- Half the chassis and circuit of an 80 g tumbling robot. An identical board, rolled over about y, faces it 21 mm away.
- Datum: tie screw (#4-40), x right, y rearward, mm.
- Two gearmotors, output faces at (±46,-4), shafts 30° forward of ±x. Housings reach 14 inward; flat sides start at the shaft and are taped for 14 rearward. Each tape carries 9.5 N shear.
- Motor-locating pins, 1 mm: (-37.94,11.04), (-31.44,-0.21), (37.81,11.01), (31.31,-0.25).
- Photodiode against the right motor's output face.
- Solar cell 37 wide, y 7 to 40; feet 12.7 across at (±27,4.5).
- Connector pins, 0.64 square: x 0, y 5.51/8.05/10.59.
- Leads, 0.5 to 0.6: (-11.3,0.5), (-6.3,0.5), (±8.8,-3.2), (±8.8,-1), (4.26,8.3), (9.34,8.3), (6.8,5.76), (-2.5,31.25), (-2.5,32.75).
- Cell wires: (±15,0), (±15,3).
- Trigger leads: threes at 2.54 pitch from (-14.5,42.5) and (9.5,42.5); pairs 7.62 apart from (-3.8,44.2) and (-3.8,41.5).
- 20 a year.

The part must carry both circuit and motors, so it is a glass-epoxy circuit board, 0.8 mm thick, etched, drilled and routed to outline. At about 40 cm² it weighs 6 g.

The tail narrows to 37 mm. It runs to y = 46, because the trigger leads lie behind the cell's rear edge at 40. Two wings follow the motors at 30° and end 14.5 mm behind the shaft, which holds the whole taped area. The right wing runs 1.5 mm past the motor's face, under the photodiode, and has a rounded front lobe.

Holes follow what passes through them: 3.2 mm for the screw, 1.05 mm for the locating pins, 1 mm for the connector and 0.8 mm for leads. The two holes at x = +8.8 are 0.9 mm, since they must catch long leads from the other board as the halves close. Most outside corners have a 1 mm radius.

The model, in FreeCAD:

```python
"""Frame board."""

import math
import FreeCAD as App
import Part
from FreeCAD import Vector

CASE_LENGTH = 36.5
CASE_WIDTH = 20
HOUSING_DEPTH = 14
BOX_LENGTH = 17
NOSE_R = CASE_WIDTH / 2
CASE_REAR = CASE_LENGTH - NOSE_R
BOARD_T = 0.8
SHAFT_X = 46
SHAFT_Y = -4
TOE = 30
BOARD_FRONT = -5
BOARD_REAR = 46
TAIL_WIDTH = 37
WING_FRONT = -15
WING_REAR = 14.5
WING_LENGTH = 30
LOBE_OUT = 1.5
LOBE_FRONT = -18
LOBE_RAMP = (-17, -11)
LOBE_ROUND = 9
LOBE_BLEND = 6
BOARD_CORNER = 1
TIE_HOLE_D = 3.2  # clearance for #4-40
STOP_D = 1
STOP_HOLE_D = 1.05
STOP_SPAN = 13
STOP_PLAY = 0.1  # on the wing that takes the other half's gearmotor
GRID = 2.54
LEAD_HOLE_D = 0.8
STORE_AT = (-8.8, 2)
STORE_PITCH = 5
STORE_LEAD_BEND = 1.5
DIODE_ROWS = (-3.2, -1)
DIODE_FAR_HOLE_D = 0.9  # catches the long lead as the halves meet
TRIMMER_AT = (6.8, 8.3)
CELL_HOLE_X = 15
CELL_HOLE_ROWS = (0, 3)  # front row for the upper cell, rear row for the lower
RAIL_WAYS = 4
RAIL_FRONT = 1.7
RAIL_HOLE_D = 1
SOCKET_AT = (-2.5, 32)
SOCKET_PITCH = 1.5
STORE_HOLES = [(STORE_AT[0] + side * STORE_PITCH / 2, STORE_AT[1] - STORE_LEAD_BEND) for side in (1, -1)]
DIODE_HOLES = [[(side * STORE_AT[0], y) for side in (1, -1)] for y in DIODE_ROWS]
TRIMMER_PINS = [(-GRID, 0), (0, -GRID), (GRID, 0)]
TRIMMER_HOLES = [(TRIMMER_AT[0] + x, TRIMMER_AT[1] + y) for x, y in TRIMMER_PINS]
CELL_HOLES = [(side * CELL_HOLE_X, y) for y in CELL_HOLE_ROWS for side in (1, -1)]
SOCKET_PINS = [(0, -SOCKET_PITCH / 2), (0, SOCKET_PITCH / 2)]
MOTOR_HOLES = [(SOCKET_AT[0] + x, SOCKET_AT[1] + y) for x, y in SOCKET_PINS]
RAIL_HOLES = [(0, RAIL_FRONT + (way + 0.5) * GRID) for way in range(1, RAIL_WAYS)]  # plus, cell midpoint, ground
TRIGGER_PARTS = {"U1": ((-14.5, 42.5), GRID, 3), "Q2": ((9.5, 42.5), GRID, 3), "D3": ((-3.8, 44.2), 3 * GRID, 2), "D4": ((-3.8, 41.5), 3 * GRID, 2)}
TRIGGER_HOLES = {part: [(x + k * pitch, y) for k in range(leads)] for part, ((x, y), pitch, leads) in TRIGGER_PARTS.items()}
DIODE_NEAR_HOLES, DIODE_FAR_HOLES = zip(*DIODE_HOLES)
LEAD_HOLES = [hole for row in (STORE_HOLES, DIODE_NEAR_HOLES, TRIMMER_HOLES, CELL_HOLES, MOTOR_HOLES, *TRIGGER_HOLES.values()) for hole in row]


def polar(radius, degrees):
    return radius * math.cos(math.radians(degrees)), radius * math.sin(math.radians(degrees))


def on_wing(out, back):
    """A point of the right wing: out along the shaft from the case's face, back along the case."""
    (ox, oy), (bx, by) = polar(out, -TOE), polar(back, 90 - TOE)
    return SHAFT_X + ox + bx, SHAFT_Y + oy + by


STOP_HOLES = [(side * x, y) for side, clear in ((-1, STOP_D / 2), (1, STOP_D / 2 + STOP_PLAY)) for ahead in (0, STOP_SPAN)
              for x, y in [on_wing(-HOUSING_DEPTH - clear, CASE_REAR - BOX_LENGTH - clear - ahead)]]
DRILLS = [(LEAD_HOLE_D, LEAD_HOLES), (RAIL_HOLE_D, RAIL_HOLES), (STOP_HOLE_D, STOP_HOLES), (DIODE_FAR_HOLE_D, DIODE_FAR_HOLES)]


def board_corners():
    """The board's corners with their radii, anticlockwise from the lobe."""
    root = on_wing((SHAFT_Y + polar(WING_FRONT, 90 - TOE)[1] - BOARD_FRONT) / math.sin(math.radians(TOE)), WING_FRONT)
    tail = [on_wing(-WING_LENGTH, WING_REAR), (TAIL_WIDTH / 2, BOARD_REAR)]
    lobe = [(on_wing(LOBE_RAMP[0], WING_FRONT), LOBE_BLEND), (on_wing(LOBE_RAMP[1], LOBE_FRONT), LOBE_BLEND), (on_wing(LOBE_OUT, LOBE_FRONT), LOBE_ROUND)]
    plain_wing = [(-x, y) for x, y in reversed([root, on_wing(0, WING_FRONT), on_wing(0, WING_REAR), *tail])]
    return lobe + [(corner, BOARD_CORNER) for corner in [on_wing(LOBE_OUT, WING_REAR), *tail, *plain_wing, root]]


def rounded_outline(corners):
    """A closed wire through the corners, each rounded to its radius."""
    points = [Vector(x, y, 0) for (x, y), _ in corners]
    arcs = []
    for i, (_, radius) in enumerate(corners):
        corner = points[i]
        back = (points[i - 1] - corner).normalize()
        ahead = (points[(i + 1) % len(points)] - corner).normalize()
        half = back.getAngle(ahead) / 2
        reach = radius / math.tan(half)
        middle = corner + (back + ahead).normalize() * (radius / math.sin(half) - radius)
        arcs.append((corner + back * reach, middle, corner + ahead * reach))
    edges = []
    for i, (start, middle, end) in enumerate(arcs):
        edges.append(Part.Arc(start, middle, end).toShape())
        edges.append(Part.LineSegment(end, arcs[(i + 1) % len(arcs)][0]).toShape())
    return Part.Wire(edges)


def drill(diameter, x, y):
    return Part.makeCylinder(diameter / 2, BOARD_T + 2, Vector(x, y, -1))


outline = rounded_outline(board_corners())
board = Part.Face(outline).extrude(Vector(0, 0, BOARD_T))
drills = [drill(TIE_HOLE_D, 0, 0)]
for diameter, holes in DRILLS:
    drills += [drill(diameter, x, y) for x, y in holes]

result = board.cut(drills)
Part.show(result)
```
